Closing the top of a robot vacuum's gearbox, this part also holds the motor down, carries the upper bearing of the main shaft and gives a second belt gear its axle. Take the 3 mm main shaft as origin and the housing's rim as height 0: the motor can, 17.1 across, lies along x from -31.8 to -9 at y = -7, with its axis 4 below the rim; the worm wheel ends 2 below the rim and the first belt gear starts 2 above it; the second, 6.7 high with a 4.8 bore, starts at the same height at y = 12 and is kept on by a washer and a 2.3 x 8 tapping screw. The gear chamber is 15.4 x 28.2 inside, centred at y = 2.8, and screw pilots wait at (10.6, 6), (-25, 4.8) and (-25, -18.8); the stalled worm pushes the shaft sideways with 4.4 N, a belt pulls with about 1 N, and 200,000 are needed a year.

Four jobs in one moulding save pieces and hold the gear centres to one tool. ABS is stiff enough for these loads, and greased steel and plastic run well enough in it at low speed.

The plate is 1.4 mm thick. Over the can it rises into a 1.1 mm hump that follows the motor's own radius, so the closed cover keeps the motor down in its bed. A lip 0.8 mm deep drops inside the chamber's walls and lines the bearing up with the housing before the screws go in.

The bearing boss uses the room between worm wheel and belt gear: 3.3 mm long, bored 3.1. It leaves 0.3 mm over the wheel and 0.4 mm under the gear.

The second gear runs on a 4.6 mm post at y = 12. The post ends 0.3 mm above the gear, so the washer clamps on the post and the gear stays free. A wider foot keeps the gear's teeth off the plate.

The model, in OpenSCAD:

```openscad
// Gearbox cover. The main shaft is the z axis; heights count from the floor
// under the robot, so the housing's rim is at z = 37.

$fn = 96;
eps = 0.01;

WALL = 1.4;
DRAFT = 0.6;
SCREW_D = 2.3;
SCREW_L = 8;
PILOT = 1.8;
CLEAR = 2.6;
BOSS_R = 2.4;
MODULE = 0.5;
WORM_D = 5;
WHEEL_TEETH = 18;
TOP_TEETH = 24;
WHEEL_FACE = 4;
WAIST_D = 3;
CLOSE = 0.1;
MOTOR_Z = 33;
MOTOR_X = -9;
WHEEL_Z = MOTOR_Z - WHEEL_FACE / 2;
MOTOR_Y = -(WORM_D + MODULE * WHEEL_TEETH) / 2;
COVER = 37;
GEAR_Z = 39;
GEAR_H = 6.7;
IDLER_Y = MODULE * TOP_TEETH;
POST_TOP = GEAR_Z + GEAR_H + 0.3;
COVER_SCREWS = [[10.6, 6], [-25, 4.8], [-25, -18.8]];
CAN_D = 17.1;
CAN_L = 22.8;
NOSE_D = 6.15;

top = COVER + WALL;
boss = WHEEL_Z + WHEEL_FACE + 0.3;

// How far a drafted wall moves over that height.
function lean(height, degrees) = height * tan(degrees);

module rounded_rectangle(size, r) {
    offset(r = r)
        square([size.x - 2 * r, size.y - 2 * r], center = true);
}

// Drafted pilot hole with a lead-in, going down from its mouth at z = 0.
module pilot(depth) {
    rotate_extrude()
        polygon([
            [0, eps],
            [SCREW_D / 2 + 0.1, eps],
            [SCREW_D / 2 + 0.1, 0],
            [PILOT / 2, -0.4],
            [PILOT / 2 - lean(depth, DRAFT), -depth],
            [0, -depth]
        ]);
}

// The gear chamber.
module chamber_plan(grow = 0) {
    half = -MOTOR_X - WALL;
    translate([0, 2.8])
        rounded_rectangle([2 * (half + grow), 28 + 2 * grow], 2 + grow);
    translate([-half / 2, MOTOR_Y])
        square([half + 2 * grow, 8.4 + 2 * grow], center = true);
}

// The motor's pocket beside it.
module pocket_plan(grow = 0) {
    translate([MOTOR_X - CAN_L / 2 - 0.05, MOTOR_Y])
        rounded_rectangle([CAN_L + 0.3 + 2 * grow, CAN_D + 0.5 + 2 * grow], 0.3 + grow);
}

// The room of the motor's can, with sloping ends.
module motor_hump(grow) {
    r = CAN_D / 2 + grow;
    x0 = MOTOR_X - CAN_L - 0.3 - grow;
    x1 = MOTOR_X + 0.2 + grow * 0.8;
    translate([0, MOTOR_Y, MOTOR_Z])
        rotate([0, 90, 0])
            rotate_extrude()
                polygon([[0, x0 - 0.3], [r, x0], [r, x1 - 0.1], [0, x1 + 0.2]]);
}

module plate() {
    translate([0, 0, COVER])
        linear_extrude(WALL) {
            chamber_plan(WALL + 0.1);
            pocket_plan(WALL + 0.1);
            translate([MOTOR_X - CAN_L - 1, MOTOR_Y])
                rounded_rectangle([3, CAN_D + 3.5], 1);
            for (at = COVER_SCREWS)
                translate(at)
                    circle(BOSS_R + 0.6);
        }
}

module shell() {
    difference() {
        union() {
            plate();
            intersection() {
                motor_hump(1.1);
                translate([-50, -50, COVER])
                    cube([100, 100, 50]);
            }
        }
        motor_hump(0);
    }
}

// A lip inside the chamber's walls sets the cover on the housing
module lip() {
    translate([0, 0, COVER - 0.8])
        linear_extrude(0.8 + eps)
            difference() {
                chamber_plan();
                translate([0, 2.8])
                    scale(0.86)
                        translate([0, -2.8])
                            chamber_plan(-0.2);
                translate([MOTOR_X, MOTOR_Y])
                    square([8, NOSE_D + 4], center = true);
            }
}

module gearbox_cover() {
    difference() {
        union() {
            shell();
            lip();
            // Upper bearing of the main shaft
            translate([0, 0, boss])
                cylinder(r = WAIST_D / 2 + 1.2, h = GEAR_Z - 0.4 - boss);
            // Post of the idler gear
            translate([0, IDLER_Y, top - eps])
                cylinder(r = BOSS_R + 1.1, h = GEAR_Z - top - 0.1 + eps);
            translate([0, IDLER_Y, top])
                cylinder(r1 = BOSS_R - 0.1,
                         r2 = BOSS_R - 0.1 - lean(POST_TOP - top, DRAFT),
                         h = POST_TOP - top);
        }
        translate([0, 0, COVER]) {
            for (at = COVER_SCREWS)
                translate(at)
                    cylinder(d = CLEAR, h = 30, center = true);
            cylinder(d = WAIST_D + CLOSE, h = 30, center = true);
        }
        translate([0, IDLER_Y, POST_TOP])
            pilot(SCREW_L);
    }
}

gearbox_cover();
```
